- This ring anchors a bought quick-disconnect wrist in the front end of a printed prosthetic forearm.
- Datum: the forearm's front face, which is flush with the coupling's.
- Coupling: 42 mm across, 22 mm long, with an O-ring 10 mm behind the datum. Behind it a 24 mm boss with cable sockets stands out 2 mm.
- Three M2.5 tapped holes in the coupling's side, 4.5 mm behind the datum and 120° apart, hold it from outside.
- Forearm: a bore of 46.2 mm, 25 mm deep. The ring stays in it for good.
- Loads: 500 N pushing the coupling in, 152 N pulling it out.
- Sweat and splashes. 200 a year.

The ring is round throughout, so it is turned from 6061-T6 bar, which resists sweat better than 7075-T6. Its outside is 46 mm, which leaves 0.1 mm all round for adhesive. Two grooves, 2 mm wide and 0.5 mm deep, key the adhesive against pull.

The bore is 42.1 mm for the coupling's 22 mm. It then steps in to 36 mm, which clears the boss and leaves a shoulder 3 mm thick. That shoulder takes the push: 500 N on about 300 mm² is 1.7 MPa. A taper at the mouth, 1 mm long, leads the O-ring in. Further in, the O-ring slides over the three screw holes. Sharp inner edges there can cut it, and then sweat gets past, so these edges are rounded by 0.2 mm.

The wall is 1.95 mm, and 1.45 mm under the grooves. Three plain 2.7 mm holes let the screws pass into the coupling. Pulled with 152 N, each screw bears about 51 N on the 1.75 mm of wall that the rounding leaves, or 12 MPa, so the ring needs no threads of its own.

CAD program (FreeCAD, mm):

```python
"""Lamination ring."""

import math

import FreeCAD as App
import Part
from FreeCAD import Vector

COUPLING_D = 42
COUPLING_L = 22
RING_D, RING_L, RING_SCREW_X, RING_SCREWS = 46, 25, -4.5, (180, 60, 300)


def turned(profile):
    """Revolves the corners (radius, height) about the x axis."""
    points = [Vector(height, radius, 0) for radius, height in profile]
    face = Part.Face(Part.makePolygon(points + points[:1]))
    return face.revolve(Vector(0, 0, 0), Vector(-1, 0, 0), 360)


RING_OUTSIDE = [(RING_D / 2 - 0.5, -RING_L), (RING_D / 2, 0.5 - RING_L), (RING_D / 2, -0.3), (RING_D / 2 - 0.3, 0)]
RING_INSIDE = [(COUPLING_D / 2 + 0.55, 0), (COUPLING_D / 2 + 0.05, -1), (COUPLING_D / 2 + 0.05, -COUPLING_L), (18, -COUPLING_L), (18, -RING_L)]
RING_GROOVES = (-11, -18)  # keys for the adhesive, 2 wide and 0.5 deep
HOLE_D, HOLE_DEPTH = 2.7, 2.5

ring = turned(RING_OUTSIDE + RING_INSIDE)
for x in RING_GROOVES:
    ring = ring.cut(turned([(RING_D / 2 - 0.5, x), (RING_D, x), (RING_D, x + 2), (RING_D / 2 - 0.5, x + 2)]))

for a in RING_SCREWS:
    outward = Vector(0, math.cos(math.radians(a)), math.sin(math.radians(a)))
    floor = Vector(RING_SCREW_X, 0, 0) + outward * (RING_D / 2 - HOLE_DEPTH)
    ring = ring.cut(Part.makeCylinder(HOLE_D / 2, HOLE_DEPTH + 1, floor, outward))

# the holes' inner edges are rounded, since the O-ring slides over them
inner_edges = [
    e for e in ring.Edges
    if abs(e.CenterOfMass.x - RING_SCREW_X) < 1.4
    and math.hypot(e.CenterOfMass.y, e.CenterOfMass.z) < COUPLING_D / 2 + 0.1
]
ring = ring.makeFillet(0.2, inner_edges)

result = ring
Part.show(result)
```
